This part is the drawing surface and control panel of an A4 pen plotter. Datum: the frame's middle, level with the tops of its two cross members; x right, y to the rear.

- The cross members, 20 mm wide, lie at y ±95. The rails' inner faces stand at x ±135, and the rails are as high as the cross members.
- End plates stand at y ±210, with M5 screws at x ±124, 10 mm down.
- The sheet's front left corner lies at (-110, -183), with centimetre and inch scales along both edges. Loose magnets hold its corners.
- A clip takes M4 screws at (±36, 119.5).
- A board hangs below on M3 screws at (-81, 194), (-31, 194), (-77.5, 145) and (-34.5, 145). Its 5.5 mm buttons are at x -61.5, -39 and -22, y 171; 3 mm lamps are at y 179.5.
- Rocker cut-out: 19.2 x 13 at (26, 177).
- Rear sockets need openings 10.5 wide at x -91 and 13.5 at x -69, from 11.1 mm down.

Keep it under 1.5 kg. 2,000 a year.

Magnets call for steel, and 1.5 kg sets its thickness. With its folds the blank is 269 x 458 mm and weighs 1.45 kg at 1.5 mm and 1.93 kg at 2 mm, so I take 1.5 mm DC01. The width leaves 0.5 mm to each rail.

Both ends fold down to 21.5 mm below the face. The folds stiffen the free ends, meet the end plates and take a clinched M5 nut in each 6.4 mm hole, since 1.5 mm is too thin for a useful M5 thread. The rear fold is notched for the sockets, open at the bottom.

The scales are engraved 0.3 mm deep and 0.75 mm wide, before cutting and folding. They form two strips 10 mm wide that meet at the sheet's corner. The inch marks start at that corner, at x -110 and y -183: from the strips' far ends, x -120 and y 107, the first ones would fall 15.4 and 10.6 mm from it, not 25.4. The side ones run to the rear, and the front ones are nine: a tenth would fall at x 118.6, past the rule's end at 115. Nothing is engraved where the paper lies, but for 0.4 mm under its edges, because a groove there would catch the pen's tip. Paint goes on last and keeps rust off.

The model, in CadQuery:

```python
"""Bed. Its face lies on z = 0, which is 1.5 above the brief's datum."""

import cadquery as cq

CLEAR = {3: 3.4, 4: 4.5, 5: 5.5}  # clearance holes
PROFILE = 20
HALF = PROFILE / 2
BASE_L, RAIL_X, TOP = 420, 145, 53  # TOP: the rails' upper face, above the desk
RAIL_Z = TOP - HALF
INNER = 2 * RAIL_X - PROFILE
BED_T, BED_W = 1.5, INNER - 1
BED_Z = TOP + BED_T
CORNER_PITCH = 21
CELL, COLUMNS, ROWS, GRID_X, GRID_Y = 10, 21, 30, -120, -193
BORDER, TICK, TICK_PITCH, LINE_W, LINE_DEPTH = 235, 2.5, 25.4, 0.75, 0.3
BUTTON_X, BUTTON_Y, LAMP_Y = (-61.5, -39, -22), 171, 179.5
BUTTON_D = 5.5
POST_X = -56
POSTS = [(POST_X + side * half, y) for half, y in ((25, 194), (21.5, 145)) for side in (-1, 1)]
STANDOFF = 10
BOARD_T = 1.6
BOARD_Z = TOP - STANDOFF  # its upper face; the parts hang below
JACK_X, JACK_W, USB_X, USB_W = -91, 10.5, -69, 13.5  # openings for a 5.5 x 2.1 DC socket and a USB B socket
ROCKER_AT, ROCKER_CUT = (26, 177), (19.2, 13)  # the panel cut-out of a 21 x 15 rocker
CLIP_Y = 119.5
CLIP_PITCH = 72

FLANGE_END = BED_T + PROFILE  # below the bed's face
SOCKET_TOP = BOARD_Z - BOARD_T + 0.5 - BED_Z
BED_HOLES = ([(x, y, CLEAR[3]) for x, y in POSTS] + [(x, BUTTON_Y, BUTTON_D + 1) for x in BUTTON_X] + [(x, LAMP_Y, 4) for x in BUTTON_X]
             + [(side * CLIP_PITCH / 2, CLIP_Y, CLEAR[4]) for side in (-1, 1)])
CLINCH_X, CLINCH_HOLE = RAIL_X - CORNER_PITCH, 6.4
GRID_W, GRID_L = COLUMNS * CELL, ROWS * CELL
RULES = {"side rule's edges": ((GRID_X, GRID_Y), (0, GRID_L), (CELL, 0), 2),
         "side rule's centimetres": ((GRID_X, GRID_Y + 2 * CELL), (CELL, 0), (0, CELL), ROWS - 1),
         "side rule's inches": ((GRID_X - TICK, GRID_Y + CELL), (TICK, 0), (0, TICK_PITCH), int((GRID_L - CELL) / TICK_PITCH) + 1),  # from the sheet's corner
         "front rule's outer edge": ((GRID_X, GRID_Y), (BORDER, 0), (0, 0), 1),
         "front rule's inner edge": ((GRID_X, GRID_Y + CELL), (GRID_W, 0), (0, 0), 1),
         "front rule's centimetres": ((GRID_X + 2 * CELL, GRID_Y), (0, CELL), (CELL, 0), COLUMNS - 1),
         "front rule's inches": ((GRID_X + CELL, GRID_Y - TICK), (0, TICK), (TICK_PITCH, 0), int((BORDER - CELL) / TICK_PITCH) + 1)}

end = BASE_L / 2
inside = (
    cq.Workplane("XY", origin=(0, 0, -FLANGE_END))
    .box(BED_W, BASE_L - 2 * BED_T, PROFILE, centered=(True, True, False))
    .edges("|X and >Z").fillet(BED_T)
)
bed = (
    cq.Workplane("XY", origin=(0, 0, -FLANGE_END))
    .box(BED_W, BASE_L, FLANGE_END, centered=(True, True, False))
    .edges("|X and >Z").fillet(2 * BED_T)
    .cut(inside)
)

clinch_holes = (
    cq.Workplane("XZ")
    .pushPoints([(-CLINCH_X, RAIL_Z - BED_Z), (CLINCH_X, RAIL_Z - BED_Z)])
    .circle(CLINCH_HOLE / 2)
    .extrude(end, both=True)
)
bed = bed.cut(clinch_holes)

for x, width in ((JACK_X, JACK_W), (USB_X, USB_W)):  # notches for the sockets
    notch = cq.Workplane("XZ").moveTo(x, SOCKET_TOP - FLANGE_END / 2).rect(width, FLANGE_END).extrude(-end)
    bed = bed.cut(notch)

openings = cq.Workplane("XY").moveTo(*ROCKER_AT).rect(*ROCKER_CUT)
for x, y, d in BED_HOLES:
    openings = openings.moveTo(x, y).circle(d / 2)
bed = bed.cut(openings.extrude(-BED_T))

for (x, y), (wide, long), (dx, dy), count in RULES.values():
    lines = (
        cq.Workplane("XY")
        .pushPoints([(x + wide / 2 + k * dx, y + long / 2 + k * dy) for k in range(count)])
        .rect(wide + LINE_W, long + LINE_W)
        .extrude(-LINE_DEPTH)
    )
    bed = bed.cut(lines)

result = bed
```
